The left side of a steel drive tray needs a sliding face for its bay. From the drive's connector end (x), the tray's middle and the drive's base (z):

- Tray wall: outer face 51.5 out, 0.61 thick, z 1.4 to 18.4, to x 150. Tabs 3.4 wide stand out to 52.85, at z 2.2 (x 9, 53.5, 96, 138) and z 17.6 (x 7.5, 59, 94.5, 137).
- M3 countersunk screws pass at x 28.5 and 130.1, z 6.35, into a part inside. The wall has a third such hole at x 70.1, which takes no screw here.
- Earth springs 3.4 wide must come through at z 13.2, x 41 to 53 and 111 to 123.
- Bay wall: 53.2 out, with a foot groove 1.5 high to 54.2.
- In front, the bezel begins at x 149.3 above z 10. A lever's heel sweeps a 13.7 radius round x 163, 42.5 out, above z 3.1.

It must stay on before the screws are in. Any plastic must be V-0; 200,000 a year.

The rail is moulded in PC-ABS V0. Its web fills the room from the wall to 53.0, so it is 1.5 thick and runs 0.2 clear of the bay. A lip 0.8 wide and 1.3 high runs in the foot groove, with its rear end slanted to find the way in.

The tray's tabs locate it: each enters a window in the web. Two barbs hook 0.4 behind the wall's lower edge, and the rail is then swung up onto the tabs. The barbs alone don't lock it there: if all the tabs lay loose in their windows, a knock that swings the top 1.4 out would free the rail before the screws are in. So the upper windows at x 59 and 94.5 have a crush rib 0.3 high down each side, and the gap of 3.2 between the ribs grips the 3.4 tab. The ribs rise over the first 0.5 from the tray's wall, to let the tab in. The lower windows are 4 mm longer than their tabs need, and the mould reaches through two of them to form the barbs. The tool then needs only two plates.

Flanges cover the wall's upper and lower edges. Countersinks let the screw heads lie flush, as they slide past the bay too. Two long openings pass the earth springs, and the front toe is cut back on an arc to clear the heel.

CAD program (FreeCAD, mm):

```python
"""Left rail."""

import math

import FreeCAD as App
import Part
from FreeCAD import Vector

BIG_WIDTH, SIDE_HOLES, SIDE_Z = 101.6, (28.5, 70.1, 130.1), 6.35  # SFF-8301, 3.5 inch drive
SCREW_SINK = 6.3
SCREW_HOLE = 3.7
T = 0.61
INNER = BIG_WIDTH / 2 + 0.1
OUTER = INNER + T
WALL_FOOT, WALL_TOP = 1.4, 18.4
EARTH_X = (40.7, 110.5)
EARTH_Z = 13.2
KEY_WIDTH = 3.4
LOW_KEY_X, LOW_KEY_Z = (9, 53.5, 96, 138), 2.2
HIGH_KEY_X, HIGH_KEY_Z = (7.5, 59, 94.5, 137), 17.6
CRUSH_RIB = 0.3
HOOK_SLIDE = 2
RAIL_FACE = 53
RAIL_FLANGE = 1.3
RAIL_LIP = 0.8
BEZEL_REAR = 149.3
SLOT_Z = (3.1, 10.1)
PIVOT = (163, -42.5)
HEEL = (161, 165.5, -56)  # stands in the bay wall's window, from x = 158.8 to 165.6


def prism(points, direction):
    """The closed outline through the points, extruded along the direction."""
    return Part.Face(Part.makePolygon(points + points[:1])).extrude(direction)


def round_corner(shape, point, radius):
    """Fillets the edge whose middle is nearest to the point."""
    edge = min(shape.Edges, key=lambda e: e.CenterOfMass.distanceToPoint(point))
    return shape.makeFillet(radius, [edge])


def window(x, z, width, height):
    """A block through the web, centred on x and z."""
    return Part.makeBox(width, 3, height, Vector(x - width / 2, -OUTER - 3, z - height / 2))


def rail_openings():
    """The windows through a rail's web, in x and z: earth springs and the frame's keys."""
    openings = []
    for x in EARTH_X:
        earth = window(x + (13.2 - HOOK_SLIDE) / 2, EARTH_Z, 13.2 + HOOK_SLIDE, 4.8)
        edges = [e for e in earth.Edges if abs(e.tangentAt(e.FirstParameter).y) > 0.9]
        openings.append(earth.makeFillet(2.2, edges))
    low_top = LOW_KEY_Z + 1.15
    for x in LOW_KEY_X:
        openings.append(window(x + 2, (RAIL_FLANGE + low_top) / 2, KEY_WIDTH + 0.4 + 4, low_top - RAIL_FLANGE))
    for x in HIGH_KEY_X:
        openings.append(window(x, HIGH_KEY_Z - 0.2, KEY_WIDTH + 0.4, 1.3))
    return Part.makeCompound(openings)


def rail_barbs():
    return [x + KEY_WIDTH / 2 + 1 for x in LOW_KEY_X[1:3]]


def heel_sweep():
    """The room that the lever's heel takes behind the left rail's toe."""
    return Part.makeCylinder(PIVOT[1] - HEEL[2] + 0.3, 10, Vector(*PIVOT, SLOT_Z[0] - 0.3))


top, front, toe = WALL_TOP + 0.1, BEZEL_REAR - 0.2, 153.5
outline = [(-1, 1), (3.5, 1), (3.5, 0), (toe, 0), (toe, SLOT_Z[1] - 0.1), (front, SLOT_Z[1] - 0.1),
           (front, top + 1.1), (5, top + 1.1), (3.5, top), (-1, top)]
rail = prism([Vector(x, -OUTER, z) for x, z in outline], Vector(0, OUTER - RAIL_FACE, 0))
for x, z, radius in [(-1, 1, 3), (toe, 0, 1), (front, top + 1.1, 0.8), (-1, top, 1.5)]:
    rail = round_corner(rail, Vector(x, -(OUTER + RAIL_FACE) / 2, z), radius)

# flanges over the frame's edges, and the lip that runs in the bay's guide
flanges = [
    Part.makeBox(front - 0.8 - 5, T, 1.1, Vector(5, -OUTER, top)),
    Part.makeBox(toe - 3.5, T, RAIL_FLANGE, Vector(3.5, -OUTER, 0)),
]
lip = prism(
    [Vector(3.5, -RAIL_FACE, 0), Vector(6.5, -RAIL_FACE - RAIL_LIP, 0),
     Vector(toe, -RAIL_FACE - RAIL_LIP, 0), Vector(toe, -RAIL_FACE, 0)],
    Vector(0, 0, RAIL_FLANGE),
)
for x, radius in [(6.5, 2), (toe, 0.6)]:
    lip = round_corner(lip, Vector(x, -RAIL_FACE - RAIL_LIP, RAIL_FLANGE / 2), radius)
rail = rail.multiFuse(flanges + [lip]).cut(rail_openings())

# countersunk holes in the side face
sink_depth = SCREW_SINK / 2 / math.tan(math.radians(90 / 2))
for x in SIDE_HOLES:
    centre = Vector(x, -RAIL_FACE, SIDE_Z)
    rail = rail.cut(Part.makeCylinder(SCREW_HOLE / 2, 1.9, centre, Vector(0, 1, 0)))
    rail = rail.cut(Part.makeCone(SCREW_SINK / 2, 0, sink_depth, centre, Vector(0, 1, 0)))
rail = rail.cut(heel_sweep())

# barbs hook under the frame's lower edge, and the rail is swung up onto the keys
for x in rail_barbs():
    profile = [(-INNER, 0), (1.4 - INNER, 0), (1.4 - INNER, RAIL_FLANGE - 0.2), (0.4 - INNER, WALL_FOOT + 0.4),
               (0.05 - INNER, WALL_FOOT + 0.4), (0.05 - INNER, RAIL_FLANGE), (-INNER, RAIL_FLANGE)]
    barb = prism([Vector(x, y, z) for y, z in profile], Vector(3, 0, 0))
    rail = rail.fuse(barb)

# crush ribs grip the two middle upper keys until the screws are in; they slope at the wall's side to let the keys enter
for x in HIGH_KEY_X[1:3]:
    for way in (-1, 1):
        side = x + way * (KEY_WIDTH / 2 + 0.2)
        crest = side - way * CRUSH_RIB
        profile = [(side, -OUTER), (crest, -OUTER - 0.5), (crest, -RAIL_FACE), (side, -RAIL_FACE)]
        rib = prism([Vector(px, py, HIGH_KEY_Z - 0.25) for px, py in profile], Vector(0, 0, 0.5))
        rail = rail.fuse(rib)

result = rail.removeSplitter()
Part.show(result)
```
